A drone's slide switch sits deep inside its belly, and a finger has to work it from below, 60,000 craft a year. From the inner face of the shell's floor, which is 0.95 mm thick, the switch's underside is 7.75 mm up, and its lever, 2 mm along the travel and 1.5 mm across, ends 2.75 mm up and moves 1 mm to each side of the middle; below the lever the floor has a window 5.8 mm along the travel and 3.6 mm wide. The belly's outer surface lies 4.05 mm below the inner face, a wall stands 5.0 mm from the window's middle along the travel, and dirt should stay out at both ends of the stroke.

The lever stops short of the window, so the knob has to grip it above the floor and reach down past the belly. A sleeve with a seat 0.06 mm tighter than the lever each way is pressed on over its full exposed length, less 0.3 mm left free under the switch. A small lead-in helps to start it.

Below, the finger piece tapers from 2.6 × 3.2 mm to 2.4 × 3.0 mm and ends 1.8 mm proud of the belly, enough to push.

Between them, a flange of 7.8 × 4.6 mm runs 0.2 mm above the floor. Half its length less the 1 mm of travel is 2.9 mm, just half the length of the 5.8 mm window, so at each end of the stroke the flange only comes level with that window's edge and doesn't lap it. With 0.2 mm of air under the flange, dirt gets in there, and more of it if the switch sits a little off its place. The shell's designer is therefore asked to shorten the window from 5.8 to 5.0 mm, which gives a lap of 0.4 mm at both ends. The finger piece is 2.6 mm along the travel to suit, and keeps 0.2 mm of play there; one of 3.4 mm would strike the shorter window's ends 0.2 mm before full stroke. At full stroke the flange reaches 4.9 mm, short of the wall.

ABS is moulded without slides, parted under the flange.

The model, in FreeCAD:

```python
"""Switch knob. Drawn about the switch's lever, with the travel along y; the inner face of the shell's floor is at z = -18.65."""

import math
import FreeCAD as App
import Part
from FreeCAD import Vector

SHELL_WALL = 0.95
THIN = 1  # the flange, and the sleeve's wall round the lever
DRAFT = 1
BELLY_FLAT = -22.7
BAY_TOP = -9.6
TRAY_T, TRAY_PAD = 1, 1.2
RECESS_FLOOR = -19.6
BOARD_Z = BAY_TOP + TRAY_T + TRAY_PAD
SWITCH_H = 3.5
SWITCH_LEVER = 5
LEVER_L, LEVER_W = 2, 1.5
KNOB_L, KNOB_W, KNOB_TIP, KNOB_FLANGE = 2.6, 3.2, BELLY_FLAT - 1.8, (4.6, 7.8)  # for a window 5.0 long
KNOB_SEAT = RECESS_FLOOR + SHELL_WALL + 0.2  # under its flange


def lean(height, angle=DRAFT):
    return abs(height) * math.tan(math.radians(angle))


def slab(x0, x1, y0, y1, tip, root, draft=0):
    """An upright rib or pocket with these sides at its tip, wider toward its root."""
    if not draft:
        return Part.makeBox(x1 - x0, y1 - y0, abs(root - tip), Vector(x0, y0, min(tip, root)))
    wires = []
    for z, more in sorted([(tip, 0), (root, lean(root - tip, draft))]):
        a, b, c, d = x0 - more, x1 + more, y0 - more, y1 + more
        wires.append(Part.makePolygon([Vector(a, c, z), Vector(b, c, z), Vector(b, d, z), Vector(a, d, z), Vector(a, c, z)]))
    return Part.makeLoft(wires, True, True)


flange, top = KNOB_SEAT, BOARD_Z - SWITCH_H - 0.3
knob = slab(-KNOB_W / 2 + 0.1, KNOB_W / 2 - 0.1, -KNOB_L / 2 + 0.1, KNOB_L / 2 - 0.1, KNOB_TIP, flange, DRAFT)
knob = knob.makeChamfer(0.4, [e for e in knob.Edges if e.CenterOfMass.z < KNOB_TIP + 0.01])

# shuts a window 5.0 long, with a lap of 0.4 at the ends of the stroke
plate = Part.makeBox(*KNOB_FLANGE, THIN, Vector(-KNOB_FLANGE[0] / 2, -KNOB_FLANGE[1] / 2, flange))
plate = plate.makeFillet(0.6, [e for e in plate.Edges if e.BoundBox.ZLength > THIN / 2])

sleeve = slab(-LEVER_W / 2 - THIN, LEVER_W / 2 + THIN, -LEVER_L / 2 - THIN, LEVER_L / 2 + THIN, top, flange + THIN, DRAFT)
knob = knob.fuse(plate).fuse(sleeve).removeSplitter()

seat = (0.03 - LEVER_W / 2, LEVER_W / 2 - 0.03, 0.03 - LEVER_L / 2, LEVER_L / 2 - 0.03)  # pressed onto the lever's end
knob = knob.cut(slab(*seat, BOARD_Z - SWITCH_H - SWITCH_LEVER, top))
knob = knob.cut(slab(*seat, top - 0.4, top, 30))

result = knob.removeSplitter()
Part.show(result)
```
